- Locates a spacecraft module on one of four posts, and lets it go cleanly when a stud is released.
- Datum: the post's end face. The post is 32 mm hexagon with an M20x1.5 thread 16 mm deep, hollow behind.
- The module's aluminium cup has its mouth 32 mm away: a conical hole from 22 to 12 mm over 9 mm of depth.
- A push-off spring, 32 mm outside and at least 27 mm inside, is held squeezed to 24 mm against the cup's rim.
- An M8 stud runs through the middle. Its 16 mm head pulls from the post's side.
- Round the stud a small spring, 12.5 mm outside, is squeezed to 22 mm. After release it must draw the stud out of the cup.
- Load: 1.5 kN pull and 0.3 kN sideways, with the stud preloaded to 3 kN. Vacuum, up to five years.
- 48 a year.

Titanium grade 2 hexagon bar, 32 mm across flats, gives spanner flats for nothing; the rest is turned.

From the post outward come a 14 mm end with M20x1.5 thread, whose last 3.15 mm are a runout groove, an 8 mm hexagon that seats on the post, and a stem that ends in the cone. The cone repeats the cup's taper, 22 to 12 mm over 9 mm. The stem's shoulder stops 1 mm short of the cup's rim, so the tapers alone touch and take out all play.

The hexagon's face is the push-off spring's seat. A 26.2 mm step centres its end coil, and the stem drops to 25 mm beyond, so the other coils move freely.

Inside, a 13 mm bore, 22 mm deep, houses the small spring; then 8.5 mm lets the stud through. The stud's head bears on the ring between 13 and 16 mm, 68 mm²: the 3 kN preload makes 44 MPa.

The taper and that ring carry a bonded film of molybdenum disulphide, 5 to 15 µm thick. Pressed on their mates in vacuum for up to five years, bare metal can cold-weld, and the springs may then fail to part them. The thread and the push-off spring's seat are masked, so that locking compound and glue hold there.

CAD program (CadQuery, mm):

```python
"""Separation cone. Z runs from the post's foot toward the cup; the post's end face, the brief's datum, lies at Z = 151."""

import cadquery as cq

RELIEF = 3.15
AFT_X = 170
MODULE_X = (-340, -25)
POST_AF = 32
POST_TIP = 25
CONE_D = 22
CONE_TIP_D = 12
CONE_L = 9
CUP_T = 12
PUSH_SPRING_D = 32
PUSH_SPRING_WIRE = 2.5
PUSH_SPRING_L = 24
SPRING_PLAY = 0.8  # of an end coil on its seat
CONE_HEX = 8
CONE_THREAD = 20
CONE_STUD = 14
STUD_D = 8
RETRACTOR_D = 12.5
POST_L = AFT_X - MODULE_X[1] - CUP_T

SPRING_SEAT = PUSH_SPRING_D - 2 * PUSH_SPRING_WIRE - SPRING_PLAY
POST_END = POST_L - PUSH_SPRING_L - CONE_HEX  # the post's end face, on which the hexagon seats
STUD_SEAT, RETRACTOR_L = POST_END - CONE_STUD, CONE_STUD + CONE_HEX
# The taper and the ring at STUD_SEAT get a bonded film of molybdenum disulphide, 0.005 to 0.015 thick, which is not drawn
# A turned profile of (diameter, z)
CONE = [(RETRACTOR_D + 0.5, STUD_SEAT), (CONE_THREAD - 2, STUD_SEAT), (CONE_THREAD, STUD_SEAT + 1), (CONE_THREAD, POST_END - RELIEF), (CONE_THREAD - 2.4, POST_END - RELIEF), (CONE_THREAD - 2.4, POST_END), (POST_AF + 6, POST_END),
        (POST_AF + 6, POST_L - PUSH_SPRING_L), (SPRING_SEAT, POST_L - PUSH_SPRING_L), (SPRING_SEAT, POST_L - PUSH_SPRING_L + 4), (POST_TIP, POST_L - PUSH_SPRING_L + 5), (POST_TIP, POST_L - 1),
        (CONE_D + 1, POST_L - 1), (CONE_D, POST_L), (CONE_TIP_D, POST_L + CONE_L), (STUD_D + 0.5, POST_L + CONE_L), (STUD_D + 0.5, STUD_SEAT + RETRACTOR_L), (RETRACTOR_D + 0.5, STUD_SEAT + RETRACTOR_L)]

hexagon = (
    cq.Workplane("XY")
    .polygon(6, POST_AF, circumscribed=True)
    .extrude(2 * POST_L)
    .rotate((0, 0, 0), (0, 0, 1), 30)
)

result = (
    cq.Workplane("XZ")
    .polyline([(d / 2, z) for d, z in CONE])
    .close()
    .revolve(360, (0, 0), (0, 1))
    .intersect(hexagon)
)
```
